This plate closes the top of a quadcopter's 26 mm deep body and carries the gear on deck. Origin at the centre, nose toward -y, mm.
- Arms at 45° to the axes; clamps at radii 68 and 106, each with M3 threads 10.5 either side of the arm and a 5.7 screw head between.
- M3: leg blocks (±66, ±6); nose posts (±29, -123); board posts (±31.5, ±23.5); mast (-64, 25) and (-64, 43); accessories (±25, -78).
- M2: port box (±31.5, 46) and (±31.5, 94).
- Power plug 16 × 8.2 at (0, 125), M2 at x = ±11; 12 mm button at (-52, 92).
- Leads pass at (±12.5, 103), (40.5, 72), (49, 90) and, with a 10.2 × 5.2 plug, (13.5, 28); a 27-wide harness at (-11, 35.5); a plug needing an 11 hole at (-50, 29).
- Each outer clamp pushes up with 120 N.
- Light; 300 a year.

Everything here is a flat pattern of holes, so I rout it from 1.5 mm phenolic laminate: light, and with no tool to pay for.

The outline follows the fixings. It is 176 mm across the shoulders, where the outer clamp screws keep 3.9 mm of laminate outside their holes, and 262 mm long to reach the nose posts and the power plug. Between the arms it narrows to 138 mm. That saves sheet but leaves only 1.3 mm outside the leg screws, the plate's weakest place.

M3 holes are 3.4 mm and M2 holes 2.4 mm, so that some thirty screws find their threads together. The clamps' own screw heads stand in 7 mm windows, which lets the plate lie flat on the blocks. Lead openings have 2 mm corners and the plug's opening 1.6 mm, so a 3 mm cutter does them all. One further slot, 26 × 4 mm, lies near the nose.

The model, in build123d:

```python
"""Top plate."""

import math
from build123d import *

ARM_ANGLES = (225, 45, 315, 135)  # rotors 1 to 4: front right, rear left, front left, rear right
DECK_T = 1.5
M3_CLEAR, M2_CLEAR = 3.4, 2.4
PLATE_QUARTER = ((69, 37), (88, 56), (88, 70), (27, 131))  # waist, shoulder, nose
PLATE_CORNER_R = 4
STACK_XY = (31.5, 23.5)  # the posts that carry power board and autopilot
NOSE_POST_XY = (29, -123)
PIN_WINDOW_D = 7  # clears the head of a tube screw
NOSE_SLOT = (-7, -93, 26, 4)  # x, y, length, width
ACCESSORY_XY = (25, -78)
DECK_SLOTS = ((-12.5, 103, 14, 6), (12.5, 103, 14, 6), (40.5, 72, 6, 14), (-11, 35.5, 30, 6), (13.5, 28, 11, 7))  # cable ways round the box
SLOT_R = 2
BUTTON_XY = (-52, 92)
BUTTON_HOLE = 12.2
SERVO_HOLE = (49, 90, 12)
GNSS_HOLE = (-50, 29, 11)  # passes the lead's JST GH plug
CLAMP_RADII = (68, 106)
CLAMP_SCREW_Y = 10.5
LEG_SCREW_XY = (66, 6)
XT60_BODY = (16, 8.2, 12)
XT60_SCREW_X = 11
OUTLET_Y = 125
BOX_Y = 70
BOX_SCREW_XY = (31.5, 24)
PORT_PLAY = 0.3
MAST_XY = (-64, 34)
MAST_SCREW_Y = 9


def polar(r, angle):
    return r * math.cos(math.radians(angle)), r * math.sin(math.radians(angle))


def corners(x, y):
    return [(x, y), (-x, y), (-x, -y), (x, -y)]


def on_arm(angle, r, across=0):
    (x, y), (u, v) = polar(r, angle), polar(across, angle + 90)
    return x + u, y + v


CLAMP_SCREWS = [on_arm(a, r, s * CLAMP_SCREW_Y) for a in ARM_ANGLES for r in CLAMP_RADII for s in (1, -1)]
NOSE_POSTS = [(s * NOSE_POST_XY[0], NOSE_POST_XY[1]) for s in (1, -1)]
FRAME_SCREWS = CLAMP_SCREWS + corners(*LEG_SCREW_XY) + NOSE_POSTS
BOX_SCREWS = [(x, BOX_Y + y) for x, y in corners(*BOX_SCREW_XY)]
MAST_SCREWS = [(MAST_XY[0], MAST_XY[1] + s * MAST_SCREW_Y) for s in (1, -1)]


def plate_outline():
    side = [(x, -y) for x, y in PLATE_QUARTER[::-1]] + list(PLATE_QUARTER)
    with BuildSketch() as outline:
        Polygon(*side, *[(-x, -y) for x, y in side], align=None)
        fillet(outline.vertices(), PLATE_CORNER_R)
    return outline.sketch


with BuildPart() as plate:
    with BuildSketch():
        add(plate_outline())
        for x, y, length, width in DECK_SLOTS:
            with Locations((x, y)):
                RectangleRounded(length, width, SLOT_R, mode=Mode.SUBTRACT)
        with Locations(NOSE_SLOT[:2]):
            SlotOverall(*NOSE_SLOT[2:], mode=Mode.SUBTRACT)
        with Locations((0, OUTLET_Y)):
            RectangleRounded(XT60_BODY[0] + 2 * PORT_PLAY, XT60_BODY[1] + 2 * PORT_PLAY, 1.6, mode=Mode.SUBTRACT)
    extrude(amount=DECK_T)
    with Locations(*FRAME_SCREWS, *corners(*STACK_XY), *MAST_SCREWS, *[(s * ACCESSORY_XY[0], ACCESSORY_XY[1]) for s in (1, -1)]):
        Hole(M3_CLEAR / 2)
    with Locations(*[on_arm(a, r) for a in ARM_ANGLES for r in CLAMP_RADII]):
        Hole(PIN_WINDOW_D / 2)
    with Locations(*BOX_SCREWS, (XT60_SCREW_X, OUTLET_Y), (-XT60_SCREW_X, OUTLET_Y)):
        Hole(M2_CLEAR / 2)
    for x, y, d in ((*BUTTON_XY, BUTTON_HOLE), SERVO_HOLE, GNSS_HOLE):
        with Locations((x, y)):
            Hole(d / 2)

result = plate.part
```
